Three small obstacle sensors look ahead from the hood of a barn robot, 600 a year in all, and each needs a mount. The hood's face slopes down to the front at 30 degrees and has four M5 threads for each sensor, 72 mm apart down the slope and 26 mm across. The sensor is 14 mm deep, 14 mm high and 32 mm wide, and its upper front edge is rounded to 2.5 mm. It has two M3 threads in its top, 25.4 mm apart and 9 mm behind its front face, and it must look out level. Its window, 18 mm wide, lies 8 to 13 mm below its top, and its lead leaves at one end. Cattle nose at it and it is hosed.

The sensor must sit level on a slope and be safe from noses, so I build a bridge over it: a foot on the slope, a level roof, an upright front and a second foot. Screwed down at both ends, it is much stiffer than a bracket with one foot.

One strip of 2 mm S235, 40 mm wide, is laser cut and given three folds. The sensor hangs from the roof by two screws through 3.4 mm holes, with its face against the upright. The upright is 23 mm high, which leaves about 1 mm between the sensor's lower rear edge and the hood. A slot of 20 by 6 mm in it frees the window all round and shields the rest of the face.

The sides stay open for the lead and for rinsing out feed. The feet have 5.5 mm holes, placed far enough from the folds for a washer and a key. The bracket is tumbled, then powder coated.

The part in CadQuery (millimetres):

```python
"""Sensor bracket, as it stands on the hood: x is forward, z up, and y = 0 the sensor's middle.
The origin is on the hood's axis, 245 from the sloping face and square to it."""

import math
import cadquery as cq

HOOD_R = 245
SENSOR_W = 40
SENSOR_T = 2
SENSOR_FOOT_SCREWS = [(u, y) for u in (-49, 23) for y in (-13, 13)]
SENSOR_FOLD_U, SENSOR_X = -40, 128
CLEAR = {3: 3.4, 5: 5.5}


def polar(r, angle):
    return (r * math.cos(math.radians(angle)), r * math.sin(math.radians(angle)))


def facet(angle, u, lift=0):
    """The x and z of a point on the hood's facet that faces angle, u from its middle toward the front and lift above it."""
    (nx, nz), (ux, uz) = polar(HOOD_R + lift, angle), polar(u, angle - 90)
    return (nx + ux, nz + uz)


def round_folds(body, points, radius):
    """Round the edges along y that pass through points, given as x and z."""
    edges = [body.edges(cq.selectors.NearestToPointSelector((x, 0, z))).val() for x, z in points]
    return body.newObject(edges).fillet(radius)


SENSOR_TOP = facet(60, SENSOR_FOLD_U)[1]

heel_u = (SENSOR_X - facet(60, 0)[0]) / math.cos(math.radians(30))

# The sheet's lower and upper sides, each from the rear foot to the front one
line = [
    facet(60, -58),
    facet(60, SENSOR_FOLD_U),
    (SENSOR_X, SENSOR_TOP),
    facet(60, heel_u),
    facet(60, 32),
]
back = [
    facet(60, -58, SENSOR_T),
    facet(60, SENSOR_FOLD_U - SENSOR_T * math.tan(math.radians(15)), SENSOR_T),
    (SENSOR_X + SENSOR_T, SENSOR_TOP + SENSOR_T),
    facet(60, heel_u + SENSOR_T * math.tan(math.radians(30)), SENSOR_T),
    facet(60, 32, SENSOR_T),
]

bracket = cq.Workplane("XZ").polyline(line + back[::-1]).close().extrude(SENSOR_W / 2, both=True)
bracket = round_folds(bracket, [back[1], line[2], back[3]], SENSOR_T)
bracket = round_folds(bracket, [line[1], back[2], line[3]], 2 * SENSOR_T)

# Foot screws, square to the hood's facet
(foot_x, foot_z), (nx, nz), (ux, uz) = facet(60, 0), polar(1, 60), polar(1, -30)
foot = cq.Plane(origin=(foot_x, 0, foot_z), xDir=(ux, 0, uz), normal=(nx, 0, nz))
foot_holes = cq.Workplane(foot).pushPoints(SENSOR_FOOT_SCREWS).circle(CLEAR[5] / 2).extrude(SENSOR_T)

# Sensor screws, through the level top
top_holes = (
    cq.Workplane("XY", origin=(0, 0, SENSOR_TOP))
    .pushPoints([(SENSOR_X - 9, y) for y in (-12.7, 12.7)])
    .circle(CLEAR[3] / 2)
    .extrude(SENSOR_T)
)

# Window in the upright web
window = (
    cq.Workplane("XY")
    .box(SENSOR_T, 20, 6)
    .edges("|X")
    .fillet(1)
    .translate((SENSOR_X + SENSOR_T / 2, 0, SENSOR_TOP - 10.5))
)

result = bracket.cut(foot_holes).cut(top_holes).cut(window)
```
